Each leg of a robot's figure is dressed in a boot, shin, knee and thigh, split down the leg's middle plane; this is the left half. Datum is the deck surface under the foot's centre. The steel leg inside is 40 mm square. It runs from the foot to a knee 60 mm forward and 262 up, then to a hip 50 mm back and 387 up. Cross sleeves with a 7 mm bore pass through it 36 mm forward and 157 up, and 4 mm forward and 326 up. The deck has an opening 132 mm wide, from 104 mm forward to 68 back, which the boot must hide along with cable plugs, 60 mm high with the first bend of their leads. From there two leads, up to 5 mm thick, climb inside the shell to the hip, centred 11 mm in front of the steel. A housing begins 84 mm behind the foot. The hip's opening is 78 × 96 mm, square to the thigh. The shell carries no load but knocks, in sun and rain. 40 a year.

The shape mixes a boot, a bent limb and a round knee, and needs bosses inside. At 40 a year I print it in PA12 and paint it; a moulding tool would not pay.

The wall is 2.5 mm. The limb is 76 × 94 mm outside, which enters the hip's opening with 1 mm all round. The boot is 144 mm wide and covers the deck's opening by 6 mm on each side. It ends 80 mm behind the foot, 4 mm short of the housing.

Two 13 mm bosses reach in to the steel leg at its cross sleeves. Long screws from the other half pass through the sleeves and bite here, so the two halves grip the leg between them. Two more bosses hold the boot's seam, each with a 10 mm socket for the other half's 8.5 mm spigot. That play absorbs the size error of printed parts. A cuff and a sole are raised on the outside. The bottom stays 0.3 mm off the deck.

The part in build123d (millimetres):

```python
"""Leg shell left. Forward is -y and up is +z; the brief's datum, the deck under the foot's centre, lies at (0, 80, 405)."""

import math
from functools import cache
from build123d import *

WALL, THIN = 3, 2.5  # formed and large printed shells; small printed shells
GAP = 0.3
DECK = 405
LEG_W = 94
LEG_DEEP = 76
BOOT_W = 144
KNEE_W = 156
KNEE_R = 55
CUFF = (3, 118)
SOLE = (2, 9)  # round each boot: proud, high
SOLE_Y, KNEE, HIP = 80, (20, 667), (130, 792)  # the leg's centre line: y at the deck, then (y, z)
BOOT = [(-128, DECK), (-124, 470), (28, 502), (118, 468), (158, 440), (158, DECK)]
FOOT_T = 6.35
HEAVY = 9.53
FIGURE_TUBE = (40, 40, 2, 4)
FRAME_TOP = 390
BOSS = 13
BOSS_DEEP = 18
SEAT = 4
PILOT = 3.3
SPIGOT = 8.5
SEAM_HOLE = 5.5
SEAM_WELL = 9.5
SPIGOT_PLAY = 1.5
sin, cos, tan = (lambda degrees, f=f: f(math.radians(degrees)) for f in (math.sin, math.cos, math.tan))
SIDES = (1, -1)
ANKLE_Z = FRAME_TOP + HEAVY + FOOT_T
FIGURE_HALF = FIGURE_TUBE[0] / 2
SHIN_LEAN = math.degrees(math.atan2(KNEE[0] - SOLE_Y, KNEE[1] - ANKLE_Z))
THIGH_LEAN = math.degrees(math.atan2(HIP[0] - KNEE[0], HIP[1] - KNEE[1]))


def outline(points, radii=0, inset=0):
    """A polygon with its sides moved in by inset and its corners rounded; the radii are those before the inset."""
    corners = [Vector(*p) for p in points]
    way = 1 if sum(a.cross(b).Z for a, b in zip(corners, corners[1:] + corners[:1])) > 0 else -1
    moved, rounds = [], []
    for k, corner in enumerate(corners):
        into, out = (corner - corners[k - 1]).normalized(), (corners[(k + 1) % len(corners)] - corner).normalized()
        normal = Vector(-into.Y - out.Y, into.X + out.X) * way
        moved.append(corner + normal * (inset / (1 + into.dot(out))))
        radius = radii[k] if isinstance(radii, (list, tuple)) else radii
        rounds.append(radius and radius - inset * way * math.copysign(1, into.cross(out).Z))
    with BuildSketch() as sketch:
        Polygon(*moved[::way], align=None)
        for corner, radius in zip(moved, rounds):
            if radius > 0:
                fillet(sketch.vertices().sort_by_distance(corner)[0], radius)
    return sketch.sketch


def at(point, axis=(0, 0, 1), x=None):
    """The place whose z points along axis."""
    return Location(Plane(point, x_dir=x, z_dir=axis))


def pins(places, d, start, end, mode=Mode.ADD):
    """Round bosses from start to end along each place's z, in the part being built."""
    with Locations(*[place * Pos(0, 0, (start + end) / 2) for place in places]):
        return Cylinder(d / 2, abs(end - start), mode=mode)


def holes(places, d, start, end):
    return pins(places, d, start, end, Mode.SUBTRACT)


def seam_bosses(places, reach, deep=BOSS_DEEP, rib=70):
    """Leaves a boss standing in the room being built, for each screw across a seam, with a rib along its x to the wall."""
    holes(places, BOSS, -deep, reach)
    if rib:
        with Locations(*[place * Pos(rib / 2, 0, 0) for place in places]):
            Box(rib, WALL, 2 * deep - 4, mode=Mode.SUBTRACT)


def screw_ways(places, seat=SEAT, deep=BOSS_DEEP - 3):
    """Counterbore, clearance hole and pilot for thread-forming screws whose heads lie seat above each place."""
    holes(places, SEAM_WELL, seat, 200)
    holes(places, SEAM_HOLE, 0, seat)
    holes(places, PILOT, -deep, 0)


def spigots(screws, side):
    """The side of the screws' heads (1) has spigots, and the other their sockets."""
    if side > 0:
        pins(screws, SPIGOT, -1.5, 0)
        holes(screws, SEAM_HOLE, -2, 1)
    else:
        holes(screws, SPIGOT + SPIGOT_PLAY, -2, 0)


def leg_limb(inset):
    """Shin and thigh, from inside the boot to inside the hip."""
    shin, thigh = (Vector(sin(a), cos(a)) for a in (SHIN_LEAN, THIGH_LEAN))
    line = [Vector(*KNEE) - shin * 230, Vector(*KNEE), Vector(*HIP) + thigh * (2 * inset - 24)]
    across = [Vector(w.Y, -w.X) * (LEG_DEEP / 2) for w in (shin, (shin + thigh) / (1 + shin.dot(thigh)), thigh)]
    corners = [p + a for p, a in zip(line, across)] + [p - a for p, a in zip(line, across)][::-1]
    with BuildPart() as body:
        extrude(Plane.YZ * outline([(p.X, p.Y) for p in corners], 0, inset), LEG_W / 2 - inset, both=True)
        fillet([e for e in body.edges() if e.length > LEG_W + 10], 8 - inset)
    return body.part


def barrel(centre, radius, half, edge, inset):
    """A drum across the robot, with rounded ends."""
    with BuildPart() as body:
        with Locations(at((sum(half) / 2, *centre), (1, 0, 0))):
            Cylinder(radius - inset, half[1] - half[0] - 2 * inset)
        fillet(body.edges().filter_by(GeomType.CIRCLE), edge - inset)
    return body.part


@cache
def leg_body(inset=0):
    sole = [(y, z - 20 * (z == DECK)) for y, z in BOOT]
    with BuildPart() as body:
        extrude(Plane.YZ * outline(sole, [0, 38, 20, 40, 20, 0], inset), BOOT_W / 2 - inset, both=True)
        fillet([e for e in body.edges() if abs(e.center().X) > 1 and e.center().Z > DECK - 10], 9 - inset)
        add(leg_limb(inset))
        if not inset:  # cuff and sole
            with BuildSketch(Plane(SHIN).offset(CUFF[1])):
                RectangleRounded(LEG_DEEP + 2 * CUFF[0], LEG_W + 2 * CUFF[0], 8 + CUFF[0])
            extrude(amount=-CUFF[1] / 2)
            with BuildSketch(Plane.XY.offset(DECK + SOLE[1])):
                with Locations((0, (BOOT[0][0] + BOOT[-1][0]) / 2)):
                    RectangleRounded(BOOT_W + 2 * SOLE[0], BOOT[-1][0] - BOOT[0][0] + 2 * SOLE[0], 9 + SOLE[0])
            extrude(amount=-2 * SOLE[1])
        add(barrel(KNEE, KNEE_R, (-KNEE_W / 2, KNEE_W / 2), 18, inset))
    return body.part


SHIN = at((0, SOLE_Y, ANKLE_Z), (0, sin(SHIN_LEAN), cos(SHIN_LEAN)), (0, cos(SHIN_LEAN), -sin(SHIN_LEAN)))
THIGH = at((0, *KNEE), (0, sin(THIGH_LEAN), cos(THIGH_LEAN)), (0, cos(THIGH_LEAN), -sin(THIGH_LEAN)))
SHIN_PIN = 160
THIGH_PIN = 85
LEG_SEAM = Plane((0, 0, 0), (0, 1, 0), (1, 0, 0))
LEG_PINS = [at((limb * Pos(0, 0, z)).position, (1, 0, 0)) for limb, z in ((SHIN, SHIN_PIN), (THIGH, THIGH_PIN))]
LEG_SCREWS = [at((0, y, z), (1, 0, 0), (0, 0, 1)) for y, z in ((-84, 452), (120, 451))]


def through_bosses(places, reach):
    """Bosses that squeeze a tube between them, in the room being built."""
    for s in SIDES:
        holes(places, BOSS, s * FIGURE_HALF, s * reach)


@cache
def leg_shell():
    with BuildPart() as room:
        add(leg_body(THIN))
        seam_bosses(LEG_SCREWS, BOOT_W, rib=30)
        through_bosses(LEG_PINS, LEG_W)
    with BuildPart() as shell:
        add(leg_body())
        add(room.part, mode=Mode.SUBTRACT)
        split(bisect_by=Plane.XY.offset(DECK + GAP), keep=Keep.TOP)
        screw_ways(LEG_SCREWS)
        screw_ways(LEG_PINS, FIGURE_HALF + SEAT, 2 * FIGURE_HALF)
    return shell.part


shell = leg_shell()
seam = LEG_SEAM
screws = LEG_SCREWS
side = -1

with BuildPart() as half:
    add(shell)
    split(bisect_by=seam, keep=Keep.TOP if side > 0 else Keep.BOTTOM)
    spigots(screws, side)

result = half.part
```
